Everything electrical but the motor and the leg's sensors rides on the wearer's back, on one carrier. The waist belt, 50 x 2 mm, holds it and lies flat for 136 mm there; its middle is the datum.

It carries:
- a battery, 112 x 50 x 42 mm and 490 g, with two 20 mm straps;
- a stack of boards, 100 x 62, on M3 posts at 92 x 54;
- on the right, within the hand's reach, a stop and a start button for 16 mm holes and a rocker switch for a 19.2 x 13 cut-out;
- three plug pairs, 16 x 8 x 24, one half of each held fast.

Leads to the left leg leave 143 mm left of the datum. Two 4 mm cables, 12 mm apart, are clamped there by a 22 x 20 bar with two M3 screws 11 mm apart.

A palm hits the stop button with 150 N, and a snag pulls the clamp forward with 100 N. Five a year.

So many seats in one piece suit sintered nylon, which needs neither a mould nor supports. The base is a 3 mm plate with two belt tunnels, 120 mm apart on the belt's flat stretch.

The switches sit on a 3 mm fin at the right end. A slap would bend it, so a gusset 70 mm long backs its lower edge, and the battery's shelf meets it 67 mm higher. The button lies between the two.

On the left an arm 8 mm wide and 22 deep carries the cable clamp. It runs on as a rib to the nearer tunnel, so that the belt takes the pull. There the rib is 14.5 mm deep, and 100 N on 73 mm gives 26 MPa even without the plate's help.

A rib that stops there is too short. The belt takes the force, but the moment runs on through the bare plate to the far tunnel: 57 N on 112 mm is 6400 N mm, which gives 33 MPa if all 128 mm of the plate share it and 67 if only half do, and sintered nylon breaks near 48. So the rib runs on to the far tunnel, 8 mm wide and 13.8 deep: flush with the tunnels toward the wearer and 5 mm proud of the plate, which leaves 2 mm under the boards. That gives 25 MPa.

Bridges behind the battery hold its straps. Boards and clamp screw into metal inserts melted into 4 mm holes, as threads in nylon would wear. Each plug has a printed clip with 0.3 mm of room for glue.

The model, in build123d:

```python
"""Pack carrier: x to the wearer's right, y up, z to the rear. The origin lies on the belt's outer face, 8 mm above the belt's middle."""

import math
from build123d import *

SENSOR_D = 4
GRIPPED = 0.85  # the share of its diameter that a grip leaves a cable
WAIST_FLATS = (40, 136)
WAIST_W = 50
WAIST_T = 2
TUNNEL = (WAIST_W + 1, WAIST_T + 1.2)  # in the pack, for the belt
CARRIER_X, CARRIER_Y, CARRIER_T, PACK_RISE = (-108, 96), (-74, 54), 3, 8
FIN_T, FIN_DEEP, FIN_TOP = 3, 64, (80, 58)
GUSSET = 70  # it backs the fin against a blow on the stop button
BATTERY = (112, 50, 42)
BATTERY_AT = (22, 25, 8)
BATTERY_STRAPS = (-12, 48)
BRIDGE_T = 2.5
BOARD_AT = (-52, -39)
BOARD_HOLES = (92, 54)
DRIVER_Z = 10
STOP_BUTTON, MAIN_SWITCH, START_SWITCH = (-48, 30), (-17, 46), (-19, 17)  # y and z on the fin
PLUG, PLUG_HELD = (16, 8, 24), (0.5, 8.5)  # a mated pair; a clip holds one half of it
PLUG_PLAY = 0.3  # in its clip, where it is glued on one broad face
MOTOR_PLUG, BATTERY_PLUG, CHARGE_PLUG = (-119, -42, -2), (50, -16, 72), (84, 54, 50)
ARM_END, ARM_Z, ARM_RIB, ARM_WALL = -143, (-8, 14), 8, (4, 46)  # the ribbed arm that anchors all leads to the leg, and the wall across its root
GRIP_W = 20
GRIP_HEAD = 8
GRIP_PITCH = 12
GRIP_SCREWS = (-2.5, 8.5)


def broken(profile):
    """A profile of (r, z), where a third number is the chamfer of that corner."""
    points = []
    for k, (r, z, *size) in enumerate(profile):
        for other in (profile[k - 1], profile[(k + 1) % len(profile)]) if size else [None]:
            share = size[0] / math.hypot(other[0] - r, other[1] - z) if size else 0
            points.append((r + (other[0] - r) * share, z + (other[1] - z) * share) if size else (r, z))
    return points


def turned(profile):
    with BuildPart() as part:
        with BuildSketch(Plane.XZ):
            Polygon(*broken(profile), align=None)
        revolve(axis=Axis.Z)
    return part.part


def rounded(corners):
    """An outline through corners (x, y, radius)."""
    with BuildSketch() as outline:
        Polygon(*[corner[:2] for corner in corners], align=None)
        for x, y, r in corners:
            if r:
                fillet(outline.vertices().sort_by_distance((x, y, 0))[0], r)
    return outline.sketch


def drills(places, d, top, depth, point=False, sink=0):
    """Holes down from the level top (up, if depth is negative), with the drill's point or a countersink of that diameter."""
    way = -math.copysign(1, depth)
    mouth = [(sink / 2, top), (d / 2, top + way * (sink - d) / 2)] if sink else [(d / 2, top)]
    one = turned([(0, top), *mouth, (d / 2, top - depth), (0, top - depth + way * 0.3 * d * point)])
    return [Pos(place) * one for place in places]


def block(x, y, z, r=0):
    with BuildPart() as part:
        with BuildSketch(Plane.XY.offset(min(z))):
            with Locations((sum(x) / 2, sum(y) / 2)):
                RectangleRounded(abs(x[1] - x[0]), abs(y[1] - y[0]), r) if r else Rectangle(abs(x[1] - x[0]), abs(y[1] - y[0]))
        extrude(amount=abs(z[1] - z[0]))
    return part.part


BOARD_CORNERS = [(sx * BOARD_HOLES[0] / 2, sy * BOARD_HOLES[1] / 2) for sx in (-1, 1) for sy in (-1, 1)]
BOARD_POSTS = [(BOARD_AT[0] + x, BOARD_AT[1] + y) for x, y in BOARD_CORNERS]
PLUGS = [Location(Plane(middle, (0, 1, 0), axis)) for middle, axis in ((BATTERY_PLUG, (-1, 0, 0)), (CHARGE_PLUG, (0, 0, 1)))]
PLUGS = [Location(Plane(MOTOR_PLUG, (1, 0, 0), (0, -1, 0))), *PLUGS]  # the motor's hangs beside the pack, and pulls out downward
ARM_Y = [MOTOR_PLUG[1] + y for y in PLUG_HELD]
GRIP = Location(Plane((ARM_END, sum(ARM_Y) / 2, 0), (0, 0, 1), (-1, 0, 0)))  # on the arm's end: x along the sensor cables, z out of it
GRIP_HOLES, GRIP_WAYS = [(x, 0) for x in GRIP_SCREWS], (GRIP_PITCH / 2, -GRIP_PITCH / 2)
SWITCH_CUT = (19.4, 13)
INSERT = (4, 6)


def cable_grooves():
    """Both sensor cables' beds in the clamp, with flared mouths."""
    r, (low, high) = GRIPPED * SENSOR_D / 2, ARM_Z
    one = turned([(0, low), (r + 1.2, low), (r + 0.4, low + 1.5), (r, low + 4), (r, high - 4), (r + 0.4, high - 1.5), (r + 1.2, high), (0, high)])
    return [Pos(0, y) * Rot(0, 90, 0) * one for y in GRIP_WAYS]


(left, right), (low, high), (x, y, z), (long, tall, deep) = CARRIER_X, CARRIER_Y, BATTERY_AT, BATTERY
with BuildPart() as carrier:
    extrude(rounded([(left, low, 10), (right, low, 0), (right, high, 0), (left + 50, high, 12), (left, high - 24, 12)]), CARRIER_T, (0, 0, 1))
    with BuildSketch(Plane.YZ.offset(right - FIN_T)):  # the fin at the far end carries the switches
        add(rounded([(low, 0, 0), (FIN_TOP[0], 0, 5), (FIN_TOP[1], FIN_DEEP, 8), (low, FIN_DEEP, 8)]))
        with Locations((FIN_TOP[0] - 16, 13)):
            Circle(3, mode=Mode.SUBTRACT)
        with Locations(STOP_BUTTON, START_SWITCH):
            Circle(8.1, mode=Mode.SUBTRACT)
        with Locations(MAIN_SWITCH):
            Rectangle(*SWITCH_CUT[::-1], mode=Mode.SUBTRACT)
    extrude(amount=FIN_T)
    with BuildSketch(Plane.XZ.offset(-low)):
        Polygon((right - GUSSET, 0), (right, 0), (right, FIN_DEEP - 8), align=None)
    extrude(amount=-CARRIER_T)
    for at in (8 - WAIST_FLATS[1] / 2, WAIST_FLATS[1] / 2 - 8):  # tunnels for the waist belt
        add(block((at - 8, at + 8), (-PACK_RISE - TUNNEL[0] / 2 - 4, TUNNEL[0] / 2 + 4 - PACK_RISE), (-TUNNEL[1] - 2.6, 0), 2))
        add(block((at - 9, at + 9), (-PACK_RISE - TUNNEL[0] / 2, TUNNEL[0] / 2 - PACK_RISE), (-TUNNEL[1], 0)), mode=Mode.SUBTRACT)
    add(block((x - long / 2 - 3, right), (y - tall / 2 - 4, y - tall / 2), (0, z + deep)))  # the battery's shelf
    for end in (x - long / 2 - 3, x + long / 2 + 0.4):
        add(block((end, end + 2.6), (y - tall / 2 - 1, y + tall / 2 - 10), (0, z + 12)))
    for start, end in ((x - long / 2 - 1, BATTERY_STRAPS[0] - 14), (x - 10, x + 2), (BATTERY_STRAPS[1] + 14, x + long / 2 + 1)):
        add(block((start, end), (y - tall / 2 - 1, y + tall / 2 - 6), (0, z)))  # and its seat
    for at in BATTERY_STRAPS:  # a bridge behind the battery holds each strap
        add(block((at - 15, at + 15), (y - 8, y + 8), (0, z)))
        add(block((at - 11, at + 11), (y - 9, y + 9), (CARRIER_T, z - BRIDGE_T)), mode=Mode.SUBTRACT)
        add(block((at - 11, at + 11), (y - tall / 2 - 1.6, y - tall / 2), (CARRIER_T, z + deep)), mode=Mode.SUBTRACT)
    with BuildSketch():
        with Locations(BOARD_POSTS):
            Circle(3.7)
    extrude(amount=DRIVER_Z)
    add(drills(BOARD_POSTS, INSERT[0], DRIVER_Z, INSERT[1] + 1.5), mode=Mode.SUBTRACT)
    near, far = PLUG_HELD
    root, tunnel, rib_end = left + ARM_WALL[0], 16 - WAIST_FLATS[1] / 2, WAIST_FLATS[1] / 2 - 8
    with BuildSketch(Plane.XZ.offset(-ARM_Y[1])):  # the arm for the leads to the leg runs on as a rib to the belt's far tunnel, as a snag's moment could break the bare plate
        add(rounded([(ARM_END, ARM_Z[0], 0), (root, ARM_Z[0], 0), (tunnel, -TUNNEL[1] - 2.6, 0), (rib_end, -TUNNEL[1] - 2.6, 0), (rib_end, CARRIER_T, 0), (rib_end - 8, ARM_RIB, 0), (root, ARM_RIB, 1.5), (root, ARM_Z[1], 0), (ARM_END, ARM_Z[1], 0)]))
    extrude(amount=ARM_Y[1] - ARM_Y[0])
    add(block((left, root), [(sum(ARM_Y) + side * ARM_WALL[1]) / 2 for side in (-1, 1)], (0, ARM_Z[1])))
    add(GRIP * block(ARM_Z, (-GRIP_W / 2, GRIP_W / 2), (-GRIP_HEAD, 0)))
    add([GRIP * cut for cut in cable_grooves() + drills(GRIP_HOLES, INSERT[0], 0, INSERT[1] + 1.5)], mode=Mode.SUBTRACT)
    add(block((BATTERY_PLUG[0] - far, BATTERY_PLUG[0] - near), (BATTERY_PLUG[1] + 8, y - tall / 2 - 2), (z + deep - 10, BATTERY_PLUG[2] + 5)))  # an arm and a clip for each plug
    add(block((CHARGE_PLUG[0] + 4, right - 1), (CHARGE_PLUG[1] - 9, CHARGE_PLUG[1] + 2), (CHARGE_PLUG[2] + near, CHARGE_PLUG[2] + far)))
    wide, bed, roof = (PLUG[0] + PLUG_PLAY) / 2, -PLUG[1] / 2, PLUG[1] / 2 + PLUG_PLAY
    for clip, half in zip(PLUGS, (-1, 1, 1)):
        add(clip * block((-wide - 2, wide + 2), (bed - 1.8, roof + 1.8), (half * near, half * far), 1.5))
        add(clip * block((-wide, wide), (bed, roof), (-PLUG[2] / 2, PLUG[2] / 2)), mode=Mode.SUBTRACT)

result = carrier.part
```
